Behind the suction mouth of a pool robot, a flexible lip must hold loose dirt back until the suction takes it.

- It mounts under a flat plastic floor, 3.6 mm thick and 16 mm above the pool's floor, with five holes of 4.1 mm in a row across the robot, 55 mm apart, the middle one on its centre line.
- The mouth, 160 mm wide, has its edge 15 mm ahead of that row. Drain flaps begin 13 mm behind it.
- The tracks' inner edges lie 152 mm to each side.
- Over the three middle holes, the filter basket stands 4 mm above the plastic floor's upper face. It lifts out.
- It must not drag on a flat floor, and must give way to steps and stones.
- It is fitted and replaced by hand, without screws or glue.
- Chlorinated water. 20,000 a year.

Five rubber plugs on the piece itself do the fastening. Each is 4 across, with a barb 0.8 proud that has to be pulled through the floor and grips its 3.6. A plain cone tip would go only 1.6 into the hole before it sticks, 2 short of the floor's upper face, and fingers would find nothing to hold. So each cone runs out into a tail 3 across and 20 long, of which 17 stands above the floor to pull on. Once the barb is through, the tail is cut off at most 3 above the floor, to stay clear of the basket.

From a sheet 2 thick, the lip hangs down to 2 above the pool's floor. That is low enough to stop leaves and coarse grit drifting back, and it doesn't rub. It tapers from 3 at the root to 1.2 at the tip, so a stone bends the tip and not the plugs.

The lip is 266 wide, well beyond the mouth on both sides, and clears the tracks. The sheet reaches 6 ahead of the plugs and 9 behind, which keeps it off mouth and drain flaps.

Sheet, lip and plugs come from the mould as one piece of EPDM, which stays supple in chlorinated water.

CAD program (FreeCAD, mm):

```python
"""Scraper."""

import FreeCAD as App
import Part
from FreeCAD import Vector

FLOOR_Z = 16
PLATE = 3.6
FLAP, PLUG_D = 2, 4  # rubber flaps and their pull-through plugs
TAIL_D, TAIL = 3, 20  # to pull each plug by; drawn as moulded, cut off at most 3 above the floor once the barb is through
SCRAPER_PLUGS = (-110, -55, 0, 55, 110)


def across(points, x0, x1):
    """An outline (y, z) seen from the side, drawn through from x0 to x1."""
    outline = [Vector(x0, y, z) for y, z in points]
    return Part.Face(Part.makePolygon(outline + outline[:1])).extrude(Vector(x1 - x0, 0, 0))


def turned(points):
    """An outline (radius, z) revolved about z."""
    outline = [Vector(r, 0, z) for r, z in points]
    return Part.Face(Part.makePolygon(outline + outline[:1])).revolve(Vector(0, 0, 0), Vector(0, 0, 1), 360)


def flap(half, front, rear, plugs, grip):
    """A rubber sheet under z = 0, with a row of plugs that are pulled by their tails through a wall grip thick."""
    sheet = Part.makeBox(2 * half, front - rear, FLAP, Vector(-half, rear, -FLAP))
    sheet = sheet.makeFillet(3, [e for e in sheet.Edges if e.BoundBox.ZLength > FLAP / 2])
    plug = turned([(0, 0), (PLUG_D / 2, 0), (PLUG_D / 2, grip), (PLUG_D / 2 + 0.8, grip), (PLUG_D / 2 + 0.8, grip + 0.6), (TAIL_D / 2, grip + 2.6), (TAIL_D / 2, grip + 2.6 + TAIL), (0, grip + 2.6 + TAIL)])
    return sheet.multiFuse([plug.translated(Vector(x, 0, 0)) for x in plugs])


scraper = flap(136, 6, -9, SCRAPER_PLUGS, PLATE)
scraper = scraper.fuse(across([(-4.5, -1), (-7.5, -1), (-7, 2 - FLOOR_Z), (-5.8, 2 - FLOOR_Z)], -133, 133))

result = scraper.removeSplitter()
Part.show(result)
```
